Please do the handle by which the user draws a tile saw's cutting head along its rail. We make 3,000 saws a year, with one each.

It stands on the flat top of a 3 mm steel bracket with two 6.6 mm holes, 106 mm apart along the rail. You can reach the holes from below until the motor is fitted. Seen from the line through them, the bracket's edge is 19 mm to one side. Beyond it an ear carries an upright gland, 26 mm across and 26 mm high, for a flexible 21 mm conduit; its centre is 39 mm from the line, near the middle. On the other side the foot of an indicator starts at 19 mm and its upright at 45 mm, so keep room for knuckles there.

A gloved hand has to fit through it. Reckon with 100 N along the rail at the height of the hand, wet slurry on everything, and a motor that shakes it for hours.

A hoop with two legs suits the two holes and gives the hand a level bar. It is moulded in PA6-GF30, which stands water and is stiff enough.

The opening is 120 mm wide under the bar and 63 mm high. A large man's hand is about 95 mm across the knuckles, and the glove adds some 10 mm, so straight legs, with 89 mm between them, would miss by about 16 mm. The legs therefore bow out by 15.5 mm each above their nuts; the feet stay 106 mm apart. The bar is 17 × 22 mm. Its edges are rounded on the closed side, and have a 1 mm radius on the open one for the hand. The hoop is hollow and open on one flat side, with 3 mm walls, so it cools evenly.

Each leg ends in a 4 mm sole with a hole for an M6 screw from below. The hollow above it is 11 mm wide, so a 10 mm nut dropped in can't turn and needs no spanner. The screws go in with thread locker against the motor's shaking, as no key reaches them once the motor is in.

It takes up 22 mm across the bracket, which leaves 7 mm to the indicator's foot and over 30 mm to its upright. On the other side it leaves 16 mm to the gland, which ends 37 mm below the bar; the conduit above it bends aside for the fingers.

Half the pull on one leg is 50 N × 72 mm = 3,600 N·mm. The U-shaped leg has a section modulus of about 800 mm³, so it sees less than 5 MPa.

CAD program (FreeCAD, mm):

```python
"""Grip. x runs along the rail from midway between the holes, y up from the bracket's top,
z across the bracket from the grip's open side toward the indicator; the holes are at z = 10.
GRIP_X and GRIP_Y only place the grip on the saw's head."""

import math

import FreeCAD as App
import Part
from FreeCAD import Vector

CLEAR = {4: 4.5, 5: 5.5, 6: 6.6, 8: 9, 20: 20.5}  # holes for screws
WALL, DRAFT = 3, 1  # mouldings
GRIP_X = -223
GRIP_Y = 17
GRIP_SPAN = 106
GRIP_BOW = 15.5  # each leg leans out by this, at 45 degrees, to let a gloved hand in
GRIP_BEND = 16  # the lean starts here, above the nuts
GRIP_H = 80
GRIP_W = 17
GRIP_T = 22


def shape(*corners, z=0, inset=0):
    """A flat wire at z through corners (x, y) or (x, y, radius), counterclockwise, moved inward by inset."""
    points = [Vector(c[0], c[1], z) for c in corners]
    bends = []
    for i, corner in enumerate(corners):
        before = (points[i] - points[i - 1]).normalize()
        after = (points[(i + 1) % len(points)] - points[i]).normalize()
        turn = before.x * after.y - before.y * after.x  # negative where the outline is hollow
        point = points[i] + (after - before) * (inset / turn)
        if len(corner) == 2:
            bends.append([point])
            continue
        radius = corner[2] - math.copysign(inset, turn)
        half = before.getAngle(after) / 2
        reach = radius * math.tan(half)
        middle = point + (after - before).normalize() * (radius / math.cos(half) - radius)
        bends.append([point - before * reach, middle, point + after * reach])
    edges = []
    for i, bend in enumerate(bends):
        edges.append(Part.LineSegment(bends[i - 1][-1], bend[0]).toShape())
        if len(bend) == 3:
            edges.append(Part.Arc(*bend).toShape())
    return Part.Wire(edges)


def both(*corners):
    """The corners, and their mirror images across the y axis."""
    return [*corners, *[(-c[0], *c[1:]) for c in corners[::-1] if c[0]]]


GRIP_SCREWS = [(GRIP_X + 10, GRIP_Y + y) for y in (-GRIP_SPAN / 2, GRIP_SPAN / 2)]


def grip_body(wall, origin, normal):
    foot, half = GRIP_SPAN / 2, GRIP_W / 2 - wall
    out, inner = foot + GRIP_BOW + half, foot + GRIP_BOW - half
    skew = 0.414 * half  # tan 22.5 degrees: the leg and its walls stay as thick on the slope
    outer = both(
        (foot + half, -10),
        (foot + half, GRIP_BEND - skew, 15),
        (out, GRIP_BEND + GRIP_BOW - skew, 15),
        (out, GRIP_H - 20, 24 - wall),
        (out - 22 + wall / 2, GRIP_H - wall, 30 - wall),
    )
    opening = both(
        (half - foot, -10),
        (half - foot, GRIP_BEND + skew, 15),
        (-inner, GRIP_BEND + GRIP_BOW + skew, 15),
        (-inner, GRIP_H - GRIP_W + wall, 18 + wall),
    )
    height = GRIP_T - wall
    base = shape(*outer, *opening)
    top = shape(*outer, *opening, z=height, inset=height * math.tan(math.radians(DRAFT)))
    body = Part.makeLoft([base, top], True, True)
    top_face = max(body.Faces, key=lambda f: f.CenterOfMass.z)
    body = body.makeFillet(4.5 - wall, top_face.Edges)
    below = Part.makeBox(200, 200, 30, Vector(-100, -100, 0))
    below.Placement = App.Placement(origin, App.Rotation(Vector(0, 0, 1), normal))
    return body.cut(below)


GRIP_FOOT = 4

grip = grip_body(0, Vector(0, 0, 0), Vector(0, -1, 0))
open_side = min(grip.Faces, key=lambda f: f.CenterOfMass.z)
grip = grip.makeFillet(1, open_side.Edges)  # the open side's edges, for the hand
# the hollow legs keep two nuts from turning
grip = grip.cut(grip_body(WALL, Vector(0, GRIP_FOOT, 13), Vector(0, -1, 0.01)))
for x, z in both((GRIP_SPAN / 2, GRIP_SCREWS[0][0] - GRIP_X)):
    grip = grip.cut(Part.makeCylinder(CLEAR[6] / 2, GRIP_FOOT + 1, Vector(x, 0, z), Vector(0, 1, 0)))

result = grip
Part.show(result)
```
